- Insulating support for two flat copper power rings inside a drone's frame.
- Datum: the 1.5 mm aluminium plate that it stands on, at a 3.4 mm hole; x runs across the rings. A 2.9 x 9.5 mm tapping screw comes up through the hole and reaches 8 mm into the part.
- Rings: 2 mm thick, underside 10 mm up. Their facing edges lie at x = -1.5 and +1.5. Epoxy powder insulates them except on their screw tabs, which are bare from x = -12.5 and +12.5 outward. Each is held by an M5 screw, at x = -18 and +18, which reaches up to 7 mm below the ring.
- Some carriers get a snap-on cover: 48.4 mm between its legs, with barbs that reach in to 46.8 mm apart, their tops 3.9 mm up. A web in its middle comes down to 14 mm above the plate and rests on the part there.
- 51.8 V, up to 58.8 V charged. Shaking at up to 75 Hz, damp air.
- The screws are undone for repairs.
- 1,440 a year.

Damp air between two live copper edges 3 mm apart is the risk here, wherever their epoxy coat is chipped. A rib 1.6 mm thick and 4 mm high stands in that gap, so a path across the block's top must climb over it. The rib ends flush with the block's sides, though, and there a damp film can still run 3 mm straight from ring to ring below it. Creepage tables ask for at most about 2 mm at 63 V in damp dirt, so 3 mm is enough for 58.8 V, but the coat remains the main guard.

The body is a 48 x 14 x 10 mm block that holds the rings 10 mm off the plate. PA12 insulates, and at this size printing many in one batch avoids a mould.

M5 threads cut in nylon would not last through repairs. Two stepped holes at x = ±18 take headed brass inserts, melted in. They are 6.4 mm across and 8 mm deep, with a 9 mm recess at the mouth for the head, and keep at least 2 mm of nylon round the insert's body.

From below, a 2.3 mm blind hole takes a thread-forming screw through the plate. It ends 1.5 mm under the top, so the screw stays insulated. Notches 0.8 mm deep and 4 mm high at both ends catch the cover's barbs.

The part in build123d (millimetres):

```python
"""Bus carrier. Holds both rings off the plate and apart."""

from build123d import *

TAB_REACH = 18
CARRIER_L, CARRIER_W, CARRIER_H, CARRIER_RIB, CARRIER_LEDGE = 48, 14, 10, (1.6, 4), (0.8, 4)
BUS_INSERT, BUS_INSERT_HEAD = (6.4, 7), (9, 1)
UP, DOWN = (Align.CENTER, Align.CENTER, Align.MIN), (Align.CENTER, Align.CENTER, Align.MAX)


def facing(origin, way):
    """A place whose z axis points this way: the mouth of a hole, the seat of a screw."""
    return Plane(origin, z_dir=way).location


def bore(d, depth):
    Cylinder(d / 2, depth, align=DOWN, mode=Mode.SUBTRACT)


with BuildPart() as carrier:
    Box(CARRIER_L, CARRIER_W, CARRIER_H, align=UP)
    with Locations((0, 0, CARRIER_H)):
        Box(CARRIER_RIB[0], CARRIER_W, CARRIER_RIB[1], align=UP)
    with GridLocations(CARRIER_L, 0, 2, 1):
        Box(2 * CARRIER_LEDGE[0], CARRIER_W, CARRIER_LEDGE[1], align=UP, mode=Mode.SUBTRACT)
    with Locations((-TAB_REACH, 0, CARRIER_H), (TAB_REACH, 0, CARRIER_H)):
        bore(*BUS_INSERT_HEAD)
        bore(BUS_INSERT[0], BUS_INSERT[1] + 1)
    with Locations(facing((0, 0, 0), (0, 0, -1))):
        bore(2.3, CARRIER_H - 1.5)

result = carrier.part
```
